This is the frame and lever of a pipe wrench for outdoor work, 0.7 kg at most, 8,000 a year. From the point on the hook jaw's shank axis where its nut bears, "out" is to the mouth, "up" to the tail. The 25.4 × 12 mm shank slides and rocks 3° back, 2.8° forward; the 32 × 16 mm nut presses 17 kN at 2° forward. Its guide is 27.2 mm across and reaches 7.8 mm off mid-plane on one side; its tongue ends 17 out, 41.3 down, and an 11 mm coil, 9 mm long, sits behind, 24 down. A heel jaw seats from 20 out, 43.2 down, rising 5° outward; its 9.8 mm tab, 12 high, starts 10 along, thrusts 7 kN rearward and is cross-pinned (5 mm) 27.2 along, 5.8 up. A hand pulls 900 N, 184 up; an 8 mm peg holds it.

The weight limit points to aluminium, and the long passage to a casting. I use A356-T6 in sand with one core, parted in the middle plane with 2° of draft, then powder coated.

The passage walls lean 3° behind and 2.8° in front, to match the shank's rock. One side is higher for the guide. The coil gets a 12 mm pocket, reached by a channel with a ramp from the jaw end, and the tongue a shouldered recess.

The nut's window is about 20 mm long, so the nut can tip with the shank. Its seat is milled at 2° to lie flat under load: 17 kN over about 200 mm² is 85 MPa, against a yield near 165. The heel's seat and 10 mm slot are milled too. The slot's end takes the thrust, and the thin step behind stands 0.2 mm clear.

The grip is an I-beam with a 7.6 mm web, 26 mm wide at its waist. The tail has a slot that widens to 10 mm for the peg.

The model, in CadQuery:

```python
"""Handle, lying on its side: from the point where the nut bears, X is out and Y is up to the tail; Z is off the mid-plane."""

import cadquery as cq
from math import atan2, cos, degrees, radians, sin, tan

THREAD_D = 25.4
BEAM_X, EYE_Y, EYE_R, WAIST_HALF, WAIST_R, FLARE = 34.7, 226.5, 14.8, 12.7, 400, 2.8
FACE, RIM = (15.3, 1.6), (16.5, 2)  # half thickness at the nut, and degrees that it falls toward the tail
CAST_DRAFT, RIM_DRAFT, EDGE_R = 2, 1, 3.5
WEB_Z, WEB_HALF, WEB_EYE_R, WEB_END, WEB_DRAFT, WEB_R = 3.8, 4.3, 6.3, -15, 17, 2.5
WINDOW_X, WINDOW_Y, NUT_SEAT_STOCK = 18, 20.3, 2
NUT_SEAT = cq.Location((0, 0, 0), (0, 0, 1), 2)  # it rises to the front, so that the nut lies flat when the hook has rocked into its grip
NUT_SEAT_X, NUT_SEAT_W, NUT_SEAT_R = 19.2, 14, 3  # the corner is let into the wall, clear of the nut's rim
FRONT = (52.8, -42, 4.5)
LUG = [(18.8, 48, 22), (-4.2, 21.3, 4.5), (WINDOW_X, WINDOW_Y, 2)]
HOUSING = [(WINDOW_X, NUT_SEAT_STOCK, 2), (-16.3, NUT_SEAT_STOCK, 5), (-27.2, -22), (-19, -40.5, 18), (-1, -47.2), (12, -48.6, 20)]
RIM_FOOT, RIM_RAMP = 10.3, 55
NUT_RIM = [(-45, -20.5, 0), (BEAM_X + 4, -12.5, 0), (BEAM_X + 4, 160, 0), (-45, 160, 0)]
JAW_RIM = [(-45, -18.5, 0), (-45, -65, 0), (70, -65, 0), (70, -15, 0), (17, -26.5, 0)]
HANG_Y, HANG_HALF, HANG_R, HANG_DRAFT, HANG_EDGE_R = (207, 231.5), (4.2, 5), 3.8, 10, 1.5
LABEL_Y, LABEL_DEPTH = (16, 65), 0.8
PASSAGE_Y, PASSAGE_Z, PASSAGE_R, PASSAGE_DRAFT = (-68, 58), 6.8, 2.5, 1
THROAT, WALL_END_Y, WINDOW_CORE = (-13.4, 13.7), 1, 19.5  # X of the rear and the front wall at the nut's seat
CHANNEL_X, CHANNEL_Y = -20.5, -11  # the coil's way in from the mouth; its end stops the guide's pad
LEAD_IN_X, LEAD_IN_Y = -24.5, (-34, -41)  # the ramp that squeezes the coil as it goes in
STRAP_ROOF, STRAP_INSET = 8.2, 0.3  # one side of the passage is higher, for the guide's strap
COIL_Y, POCKET_D, POCKET_R, SEAT_PLAY = -24, 12, 0.5, 1
SEAT, PIN_AT = cq.Location((20, -43.2, 0), (0, 0, 1), 5), (27.2, 5.8)
HEEL_L = 33.8
STEP_GAP, STEP_R = 0.2, 1  # the step stands clear of the heel, whose tab thrusts against the end of its slot
TAB_FROM = 10
SLOT_W, SLOT_H, SLOT_R, SLOT_END_R = 10, 15, 3.5, 0.5
NUT_L = 16
STRIP = 0.8
BEND_R = 3.2
GUIDE_HALF = 12.8
TONGUE_Y, TONGUE_L, TONGUE_ANGLE = -13.5, 28, 7
COIL_FITTED = 9
GUIDE_OUT = GUIDE_HALF + STRIP
TONGUE_TIP = (GUIDE_OUT + TONGUE_L * sin(radians(TONGUE_ANGLE)), TONGUE_Y - TONGUE_L * cos(radians(TONGUE_ANGLE)))
SPRING_PIN_D = 5  # nominal diameter: that of the drilled hole
ROCK = (-3, 2.8)
UP = cq.Vector(0, 0, 1)


def outline(corners):
    """A face from corners (x, y, fillet radius); a corner without a radius is a point on an arc."""
    ring, edges = corners + corners[:2], []
    for a, b, c in zip(ring, ring[1:], ring[2:]):
        if len(a) == 3:
            p, q, r = (cq.Vector(*corner[:2]) for corner in (a, b, c))
            edges.append(cq.Edge.makeLine(p, q) if len(b) == 3 else cq.Edge.makeThreePointArc(p, q, r))
    face = cq.Face.makeFromWires(cq.Wire.assembleEdges(edges))
    for x, y, r in (c for c in corners if any(c[2:])):
        corner = min(face.Vertices(), key=lambda v: (v.Center() - cq.Vector(x, y)).Length)
        face = face.fillet2D(r, [corner])
    return face


def sides_of(face):
    """The sides of an outline, anticlockwise: start, middle, end and, for an arc, its centre."""
    loose = [
        (e.startPoint(), e.positionAt(0.5), e.endPoint(), e.arcCenter() if e.geomType() == "CIRCLE" else None)
        for e in face.outerWire().Edges()
    ]
    ring = [loose.pop()]
    while loose:
        end = ring[-1][2]
        gaps = [min((s[0] - end).Length, (s[2] - end).Length) for s in loose]
        a, m, b, c = loose.pop(gaps.index(min(gaps)))
        ring.append((a, m, b, c) if (a - end).Length < (b - end).Length else (b, m, a, c))
    if sum(a.cross(m).z + m.cross(b).z for a, m, b, _ in ring) < 0:
        ring = [(b, m, a, c) for a, m, b, c in reversed(ring)]
    return ring


def inward(side, at):
    """The unit normal into the outline, at a point on one of its sides."""
    a, m, b, c = side
    if c is None:
        return cq.Vector(a.y - b.y, b.x - a.x).normalized()
    return (c - at).normalized() * (1 if (m - a).cross(b - m).z > 0 else -1)


def rectangle(x0, x1, y0, y1, r=0):
    return [(x0, y0, r), (x1, y0, r), (x1, y1, r), (x0, y1, r)]


def drafted(corners, z0, z1, angle, edge_r=0):
    """An outline at z0, extruded to z1; its walls lean in by the angle, and its top edge may be rounded."""
    base = outline(corners)
    ring = sides_of(base)
    lean = (z1 - z0) * tan(radians(angle))
    feet = [side[0] + UP * z0 for side in ring]
    heads = []
    for before, side in zip(ring[-1:] + ring, ring):
        n0, n1 = inward(before, before[2]), inward(side, side[0])
        heads.append(side[0] + (n0 + n1) * (lean / (1 + n0.dot(n1))) + UP * z1)

    walls, top = [], []
    for i, side in enumerate(ring):
        a, m, b, c = side
        j = i + 1 - len(ring)
        if c is None:
            walls.append(cq.Face.makeFromWires(cq.Wire.makePolygon([feet[i], feet[j], heads[j], heads[i]], close=True)))
            top.append(cq.Edge.makeLine(heads[i], heads[j]))
        else:
            normal = inward(side, m)
            top.append(cq.Edge.makeThreePointArc(heads[i], m + normal * lean + UP * z1, heads[j]))
            convex = normal.dot(c - m) > 0
            start, end = (degrees(atan2(p.y - c.y, p.x - c.x)) for p in ((a, b) if convex else (b, a)))
            r = (a - c).Length
            cone = cq.Solid.makeCone(r, r - lean if convex else r + lean, z1 - z0, c + UP * z0, UP, (end - start) % 360)
            walls += [f for f in cone.rotate(c, c + UP, start).Faces() if f.geomType() == "CONE"]

    roof = cq.Face.makeFromWires(cq.Wire.assembleEdges(top))
    shell = cq.Shell.makeShell([base.translate(UP * z0), roof, *walls])
    prism = cq.Workplane(obj=cq.Solid.makeSolid(shell))
    return prism.faces(">Z").edges().fillet(edge_r) if edge_r else prism


def eye(r, half):
    """Corners of the tail: from a waist of that half width, flaring out to a round end."""
    x, y = r * cos(radians(FLARE)), EYE_Y - r * sin(radians(FLARE))
    waist = y - (x - half) / tan(radians(FLARE))
    return [(BEAM_X + half, waist, WAIST_R), (BEAM_X + x, y, 0), (BEAM_X, EYE_Y + r), (BEAM_X - x, y, 0), (BEAM_X - half, waist, WAIST_R)]


def handle_side(z, slope, more_draft=0):
    """One half of the I-beam and its head, under a face that falls toward the tail."""
    top = cq.Plane(origin=(0, 0, z), xDir=(1, 0, 0), normal=(0, tan(radians(slope)), 1))
    web = [(BEAM_X + WEB_HALF, WEB_END, 0), *eye(WEB_EYE_R, WEB_HALF), (BEAM_X - WEB_HALF, WEB_END, 0), (BEAM_X, WEB_END - WEB_HALF)]
    side = (
        drafted([FRONT, *eye(EYE_R, WAIST_HALF), *LUG, *HOUSING], 0, 20, CAST_DRAFT + more_draft)
        .cut(cq.Workplane(top).box(600, 600, 30, centered=(True, True, False)))
        .cut(drafted(web, WEB_Z, 20, -WEB_DRAFT - more_draft))
    )
    return side.faces(">Z").edges().fillet(EDGE_R)


def handle_body():
    """The handle's outside as cast: thicker rims at the nut and the jaws, a label panel and the hang slot."""
    (y0, y1), (narrow, wide) = HANG_Y, HANG_HALF
    hang = [(BEAM_X + x, y, HANG_R) for x, y in ((wide, y1), (-wide, y1), (-narrow, y0), (narrow, y0))]
    label = drafted(rectangle(BEAM_X - WEB_HALF, BEAM_X + WEB_HALF, *LABEL_Y, 3), -8, LABEL_DEPTH - WEB_Z, CAST_DRAFT, WEB_R)
    rims = handle_side(*RIM, RIM_DRAFT)
    body = handle_side(*FACE)
    for rim in (NUT_RIM, JAW_RIM):
        body = body.union(rims.intersect(drafted(rim, RIM_FOOT, RIM_FOOT + 9.5, RIM_RAMP)))
    body = body.faces("|Z").filter(lambda f: abs(f.Center().z - WEB_Z) < 0.01).edges().fillet(WEB_R)
    body = body.cut(label.mirror("XY")).cut(drafted(hang, 0, 10, -HANG_DRAFT))
    # the upper edge of the hang slot's walls
    around_hang = cq.selectors.BoxSelector((BEAM_X - 8, y0 - 6, -1), (BEAM_X + 8, y1 + 4, 9), boundingbox=True)
    body = (
        body.faces(around_hang)
        .filter(lambda f: f.BoundingBox().zmin < 0.1)
        .edges()
        .filter(lambda e: e.BoundingBox().zmin > 1)
        .fillet(HANG_EDGE_R)
    )
    return body.mirror("XY", union=True)


def on_wall(x, y, rock, r):
    """A corner on a wall of the passage, which leans from x at the nut's seat as the shank does at the end of its rock."""
    return x - y * tan(radians(rock)), y, r


def passage():
    """The way of the shank through housing, nut window and lugs. The floor between the lugs is the hook's rear stop."""
    (y0, y1), (rear, front), (back, forward), lug = PASSAGE_Y, THROAT, ROCK, WINDOW_Y + 2
    way = [on_wall(front, y0, forward, 4), on_wall(front, WALL_END_Y, forward, 2), (WINDOW_CORE, WALL_END_Y + 3, 3), (WINDOW_CORE, lug, 3),
           on_wall(THREAD_D / 2, lug, back, 2), on_wall(THREAD_D / 2, y1, back, 4), (rear, y1, 4), (rear, 0, 40),
           on_wall(rear, CHANNEL_Y, back, 1), (CHANNEL_X, CHANNEL_Y, 3),
           (CHANNEL_X, LEAD_IN_Y[0], 4), (LEAD_IN_X, LEAD_IN_Y[1], 4), (LEAD_IN_X, y0, 4)]
    strap = [way[0], on_wall(front, NUT_L / 2, forward, 4), *[on_wall(rear + STRAP_INSET, y, back, 4) for y in (NUT_L / 2, y0)]]
    room = drafted(way, 0, PASSAGE_Z, PASSAGE_DRAFT, PASSAGE_R).mirror("XY", union=True)
    return room.union(drafted(strap, 0, STRAP_ROOF, PASSAGE_DRAFT, BEND_R))


def spring_seats():
    """Off the passage: the coil's pocket, and a shouldered recess for the guide's tongue."""
    floor, shoulder = TONGUE_TIP[0] + 0.1, TONGUE_TIP[1] - SEAT_PLAY
    tongue = [(0, shoulder, 0), (floor, shoulder, 0), (floor, TONGUE_Y - 10, 0), (GUIDE_OUT, TONGUE_Y + 2, 0), (0, TONGUE_Y + 2, 0)]
    pocket = (
        cq.Workplane("YZ")
        .center(COIL_Y, 0)
        .circle(POCKET_D / 2)
        .extrude(-GUIDE_OUT - COIL_FITTED)
        .faces("<X")
        .edges()
        .fillet(POCKET_R)
    )
    return pocket.union(drafted(tongue, 0, PASSAGE_Z - 0.3, PASSAGE_DRAFT).mirror("XY", union=True))


slot = (
    cq.Workplane("YZ", origin=(TAB_FROM, 0, 0))
    .rect(2 * SLOT_H, SLOT_W)
    .extrude(HEEL_L)
    .edges("|X")
    .fillet(SLOT_R)
    .faces("<X")
    .edges()
    .fillet(SLOT_END_R)
)
nut_seat = (
    cq.Workplane(origin=(-30, 0, 0))
    .box(NUT_SEAT_X + 30, NUT_SEAT_W, 40, centered=(False, False, True))
    .edges("|Z")
    .fillet(NUT_SEAT_R)
)
step = (
    cq.Workplane(origin=(-STEP_GAP, -20, 0))
    .box(50 + STEP_GAP, 20, 40, centered=(False, False, True))
    .edges("|Z")
    .fillet(STEP_R)
)
pin_hole = cq.Workplane(origin=(*PIN_AT, -20)).circle(SPRING_PIN_D / 2).extrude(40)

handle = (
    handle_body()
    .cut(passage())
    .cut(spring_seats())
    .cut(cq.Workplane(obj=nut_seat.val().moved(NUT_SEAT)))
)
for tool in (step, slot, pin_hole):
    handle = handle.cut(cq.Workplane(obj=tool.val().moved(SEAT)))

result = handle
```
